By a 32° swing of a hand lever, this ring locks a food grater's attachment in place or frees it; 50,000 a year, wet at times. Distances run from the front faces of the attachment's three lugs, which reach from 18.3 to 22.3 mm radius and are 12.7 mm wide at 90° and 9.7 mm at 210° and 330° (anticlockwise from the front); the ring turns in a collar bore of 50.5 mm, 3.5 to 6.6 mm ahead, inside a cavity of 35 mm radius whose window for the lever spans 0 to 84°, 2 to 12 mm behind. Three screw bosses, up to 6.4 mm thick, cross this cavity from its floor, 14.4 mm behind, to its front, at 30.5 mm radius and 127°, 240° and 351°; the ring must swing clear of them. The lever's tongue is screwed on at 30.5 mm radius and 26°, 5.7 mm behind, with a 2.9 mm screw; a 4 mm sprung ball presses at the same radius at 303°, the attachment may stand 2.3 mm out when the lever starts, and the top lug pulls with 48 N.

The ring needs lips, ramps, a skirt and a screw boss in one small piece that slides under load. Zinc die casting forms them all without machining, and 10 µm of nickel resists juice and wear.

With the lever up, three gaps turned back by 32° line up with the lugs. Swinging it down brings 4.2 mm thick lips in front of them. Each lip starts with a 25° ramp, which together with the next one rises 2.5 mm and so catches a lug that stands 2.3 mm out. A 5° ramp then draws it home. That angle is below the friction angle of plated zinc on plastic, so a pull on the attachment can't turn the ring back.

The lips sit 0.1 mm ahead of the lugs' nominal faces, which leaves room for plating. Two conical dimples, 32° apart, catch the ball at both ends. A skirt closes the part of the window that the lowered lever leaves open.

The part in OpenSCAD (millimetres):

```openscad
// Lock ring, with the lever down. z runs forward, and the lugs' front faces are at z = 128.4.

$fn = 180;
eps = 0.01;

SOCKET_FACE = 114;
COLLAR_R = 37.5;
COLLAR_FRONT = 135;
COLLAR_BORE = 50.5;
WINDOW_MID = 42;
WINDOW_HALF = 42;
WINDOW_Z = 121.5;
LOCK_TURN = 32;
LEVER_MID = WINDOW_MID - LOCK_TURN / 2;
LOCK_Z = 128.5;
LOCK_T = 3.4;
LOCK_R = 26.3;
GATE_FLAT = 0.4;
// a steep ramp catches each lug 2.3 out, and a flat one draws it home
RAMP_L = 4.5;
RAMP_ANGLES = [5, 25];
RAMP_R = 23.6;
LOCK_SCREW_R = 30.5;
BALL_ANGLE = 303;
DIMPLE_D = 3.2;
NECK_R = 18;
LUG_R = 22.3;
LUG_FLARE = 0.35;
LUGS = [[90, 12], [210, 9], [330, 9]];  // angle and width: the wide lug lets the chute stand only upright

front = LOCK_Z + LOCK_T;
outer = COLLAR_R - 2.7;
tongue = WINDOW_Z + 1.25;
window_end = 2 * WINDOW_HALF + 2;
plate_sectors = [[0, window_end], [BALL_ANGLE - LOCK_TURN - 7, BALL_ANGLE + 7]];
plate_taper = 2;

skirt_end = SOCKET_FACE + 1.5;
skirt_h = LOCK_Z - skirt_end;
draft = skirt_h * slope(1.2);

boss_h = LOCK_Z - tongue;

gap_h = COLLAR_FRONT - LOCK_Z;
flare = gap_h * slope(2);

function slope(angle) = tan(angle);

function polar(r, angle) = [r * cos(angle), r * sin(angle)];

// Places children at a polar position, with x pointing outward.
module radial(r, angle, z) {
    rotate(angle) translate([r, 0, z]) children();
}

// Extrudes a convex outline that narrows upward.
module tapered(h, taper) {
    hull() {
        linear_extrude(eps) children();
        translate([0, 0, h - eps])
            linear_extrude(eps) offset(delta = -h * slope(taper)) children();
    }
}

module sector(r, a0, a1) {
    polygon(concat([[0, 0]], [for (a = [a0:2:a1]) polar(r, a)]));
}

// What the ramps take out of the lock ring; each runs out at its lug's leading edge when the lever is down.
module lock_ramps() {
    flat = RAMP_L * slope(RAMP_ANGLES[0]);
    steep = RAMP_L * slope(RAMP_ANGLES[1]);
    intersection() {
        union() {
            for (lug = LUGS) {
                x = lug[1] / 2 + LUG_FLARE;
                rotate([90, 0, lug[0] + 90])
                    linear_extrude(RAMP_R + 1)
                        polygon([
                            [x, LOCK_Z - eps],
                            [x, LOCK_Z],
                            [x - RAMP_L, LOCK_Z + flat],
                            [x - 2 * RAMP_L, LOCK_Z + flat + steep],
                            [x - 3 * RAMP_L, LOCK_Z + flat + steep],
                            [x - 3 * RAMP_L, LOCK_Z - eps]
                        ]);
            }
        }
        cylinder(r = RAMP_R, h = COLLAR_FRONT);
    }
}

// The inner corner beside a sector, rounded more and more toward the front.
module plate_corner() {
    h = LOCK_T + 2 * eps;
    difference() {
        translate([-1, 0, 0]) cube([1, 1, LOCK_T]);
        translate([0, 0, -eps])
            cylinder(r1 = 0, r2 = h * slope(plate_taper), h = h, $fn = 32);
    }
}

module plate() {
    tapered(LOCK_T, plate_taper)
        difference() {
            circle(LOCK_R);
            // a flat for the gate
            translate([GATE_FLAT - 2 * LOCK_R, 0])
                square([2 * LOCK_R, 3 * LOCK_R], center = true);
        }
    for (s = plate_sectors) {
        tapered(LOCK_T, plate_taper) sector(outer, s[0], s[1]);
        radial(LOCK_R, s[0], 0) plate_corner();
        radial(LOCK_R, s[1], 0) mirror([0, 1, 0]) plate_corner();
    }
}

module bore() {
    rotate_extrude()
        polygon([
            [0, LOCK_Z - eps], [NECK_R + 0.7, LOCK_Z - eps], [NECK_R + 0.9, front + 0.8],
            [LUG_R + 0.6, front + 0.8], [LUG_R + 0.75, COLLAR_FRONT], [0, COLLAR_FRONT]
        ]);
}

// the skirt closes the collar's window
module skirt() {
    difference() {
        intersection() {
            rotate_extrude()
                polygon([
                    [outer, LOCK_Z + eps], [outer - 2.3, LOCK_Z + eps],
                    [outer - 2.3 + draft, skirt_end], [outer - draft, skirt_end]
                ]);
            translate([0, 0, LOCK_Z + eps])
                mirror([0, 0, 1])
                    tapered(skirt_h + 1, 1.2)
                        polygon([[0, 0], polar(2 * outer, 0), polar(2 * outer, window_end)]);
        }
        radial(outer, LEVER_MID, skirt_end - eps)
            tapered(skirt_h + 1, 1.2)
                square([10, 9.2 + 2 * draft], center = true);
    }
}

// the lever's boss
module boss() {
    radial(LOCK_SCREW_R + 0.4, LEVER_MID, LOCK_Z + eps)
        mirror([0, 0, 1])
            tapered(boss_h + eps, 1.2)
                offset(r = 2, $fn = 64) offset(delta = -2)
                    square([7, 11], center = true);
}

// gaps for the lugs
module lug_gaps() {
    for (lug = LUGS)
        intersection() {
            radial(LOCK_R / 2, lug[0] - LOCK_TURN, COLLAR_FRONT)
                mirror([0, 0, 1])
                    tapered(gap_h + eps, 2)
                        square([LOCK_R, lug[1] + 2.4 + 2 * flare], center = true);
            translate([0, 0, LOCK_Z - eps])
                cylinder(r1 = RAMP_R + 0.1, r2 = RAMP_R + 0.1 + flare, h = gap_h + eps);
        }
}

difference() {
    union() {
        translate([0, 0, LOCK_Z]) plate();

        // runs in the collar's bore
        translate([0, 0, front - eps])
            cylinder(
                r1 = COLLAR_BORE / 2 - 0.15,
                r2 = COLLAR_BORE / 2 - 0.25,
                h = COLLAR_FRONT - 0.3 - front + eps
            );

        skirt();
        boss();
    }

    bore();

    radial(LOCK_SCREW_R, LEVER_MID, tongue - eps)
        cylinder(r1 = 1.3, r2 = 1.15, h = front - tongue + 2 * eps, $fn = 64);

    lug_gaps();
    lock_ramps();

    for (a = [BALL_ANGLE, BALL_ANGLE - LOCK_TURN])
        radial(LOCK_SCREW_R, a, LOCK_Z - eps)
            cylinder(r1 = DIMPLE_D / 2 + eps, r2 = 0, h = DIMPLE_D / 2 + eps, $fn = 64);
}
```
